On the back of a welding robot's base, a cast connector box with an open rim is screwed against a flat 3 mm steel plate, and this joint needs a seal to IP54 that survives the box being taken off for service; 1,000 robots are built a year, with one such joint each. Box and plate are both 176 x 164 mm with 10 mm corners. From their common centre, the rim is a 5 mm wall along the outside with a post in each corner, four M5 screws pass through the posts at x = ±77 and y = ±71 mm, two countersunk heads of 7 mm lie just below the plate's face at (78, 59) and (−78, −59), and the tightened gap is 0.8 mm.

A flat frame of 1 mm NBR, die cut from sheet, is squeezed by 20% in the 0.8 mm gap. Its outside matches box and plate.

The opening is 160 x 148 mm, which makes the sides 8 mm wide. The wall presses on the outer 5 mm, and the rest keeps the frame from being a limp string when it is handled.

The corners decide the shape. With sharp corners, an opening of that size would leave the screws, at 77 and 71 mm, outside the rubber altogether. A corner radius of 36 mm brings the rubber in round them, with 7.9 mm between each 5.5 mm hole and the opening.

Measured across, the two countersinks end 81.5 mm from the centre, and the wall begins at 83 mm. The rubber passes over them, but the line that seals stays on flat plate.

The part in CadQuery (millimetres):

```python
"""Box gasket."""

import cadquery as cq

GASKET_T = 1
CLEARANCE = {3: 3.4, 4: 4.5, 5: 5.5, 6: 6.6, 8: 9, 10: 11, 16: 18}  # ISO 273, medium, but for M16, which has 17.5 there
BOX_W = 176
BOX_H = 164
BOX_SCREWS = (154, 142)


def oblong(w, h, r):
    return (
        cq.Workplane("XY")
        .box(w, h, GASKET_T, centered=(True, True, False))
        .edges("|Z")
        .fillet(r)
    )


outer = oblong(BOX_W, BOX_H, 10)
inner = oblong(BOX_W - 16, BOX_H - 16, 36)
screw = 5

result = (
    outer.cut(inner)
    .faces(">Z")
    .workplane(origin=(0, 0, GASKET_T))
    .rect(*BOX_SCREWS, forConstruction=True)
    .vertices()
    .hole(CLEARANCE[screw])
)
```
